A small talking robot has a domed face that lights up from behind. This part is the dark window over it, and the foremost point of the toy.

- Datum: the face's centre line. The hood's seat is the inside of a spheroid, 18.5 mm half axis across and in depth, 22 mm in height.
- The seat's outline is a circle of 16.8 mm radius with a flat 15.3 mm above the centre.
- The hood's opening in front reaches 13.5 mm up, 15.1 mm down and at most 16 mm, at 45° up.
- A black light mask behind will follow the window's back face and support it nearly all over.
- A fall on the face puts about 280 N on it.
- The lights must show through, while the mask should hardly be seen when they are off.
- It goes in from behind, one way up, with no fastener in sight.
- 200,000 a year.

The window has to be seen through and fallen on, so it is moulded in tinted polycarbonate, which is clear and tough, with core and cavity polished.

It is a dome of even 1.2 mm thickness, 0.05 mm inside the hood's spheroid. The mask backs it, so the 280 N passes through as pressure and the dome need not carry it alone.

Its edge has a radius of 16.5 mm. That leaves 0.3 mm to the seat and still 0.5 mm behind the hood where the opening is widest, so the window is trapped without glue or screws. The edge is cut by a cone from the middle of the spheroid, which makes it nearly square to both faces. A straight cut would leave a thin, sharp rim on so steep a dome.

The flat on top sets the window the right way up. It also takes the gate, whose mark is hidden behind the hood. But the flat has only 0.1 mm to the seat, and the stub of a trimmed gate can stand out further and push the window off its place. So the gate sits in a notch in the middle of the flat, 0.3 mm deep and a good 4 mm wide, which gives the stub 0.4 mm; the hood hides that too. The flat's two ends still set the window.

CAD program (CadQuery, mm):

```python
"""Face window, drawn in its place in the toy: it faces -y, z is up, and the face's centre line runs along y at x = 0, z = 61.4."""

import math
import cadquery as cq

RIB_DRAFT = 0.6
GAP = 0.05
FACE_Z, LENS_Y, LENS_R, LENS_H = 61.4, -6.8, 18.5, 22
SEAT_R, SEAT_TOP = 16.8, 76.7  # the flat on top clocks the window and the baffle, which is the light mask
WINDOW_R = 16.5
WINDOW_T = 1.2
GATE_W, GATE_DEPTH = 4, 0.3  # the notch in the flat, which keeps the gate's stub off the seat
BAFFLE_BACK = -9.3


def lens(depth):
    """The front half of the face's spheroid, that far under the window's seat."""
    half = cq.Workplane("XY").sphere(LENS_R - depth, angle3=180).rotate((0, 0, 0), (0, 0, 1), 180)
    stretch = cq.Matrix(
        [
            [1, 0, 0, 0],
            [0, 1, 0, LENS_Y],
            [0, 0, (LENS_H - depth) / (LENS_R - depth), FACE_Z],
        ]
    )
    return cq.Workplane(obj=half.val().transformGeometry(stretch))


def face_disc(less, back):
    """The outline of the window's seat, from y = back forward."""
    r = SEAT_R - less
    flat = SEAT_TOP - less - FACE_Z
    half_flat = math.sqrt(r**2 - flat**2)
    return (
        cq.Workplane("XZ", origin=(0, back, FACE_Z))
        .moveTo(-half_flat, flat)
        .threePointArc((0, -r), (half_flat, flat))
        .close()
        .extrude(18, taper=RIB_DRAFT)
    )


def window_cone():
    """A cone from the middle of the spheroid: it cuts the window's edge square to its faces."""
    across = WINDOW_R / math.sqrt(LENS_R**2 - WINDOW_R**2)
    high = WINDOW_R / LENS_R / math.sqrt(1 - (WINDOW_R / LENS_H) ** 2)
    return (
        cq.Workplane("XZ", origin=(0, LENS_Y - 1, FACE_Z))
        .ellipse(across, high)
        .workplane(offset=2 * LENS_R - 1)
        .ellipse(across * 2 * LENS_R, high * 2 * LENS_R)
        .loft()
    )


# the gate's notch, with the same draft as the flat
spread = 2 * 18 * math.tan(math.radians(RIB_DRAFT))
notch = (
    cq.Workplane("XZ", origin=(0, BAFFLE_BACK, SEAT_TOP - 0.1 - GATE_DEPTH + 1))
    .rect(GATE_W, 2)
    .workplane(offset=18)
    .rect(GATE_W + spread, 2 + spread)
    .loft()
)

result = (
    lens(GAP)
    .cut(lens(GAP + WINDOW_T))
    .intersect(window_cone())
    .intersect(face_disc(0.1, BAFFLE_BACK))
    .cut(notch)
)
```
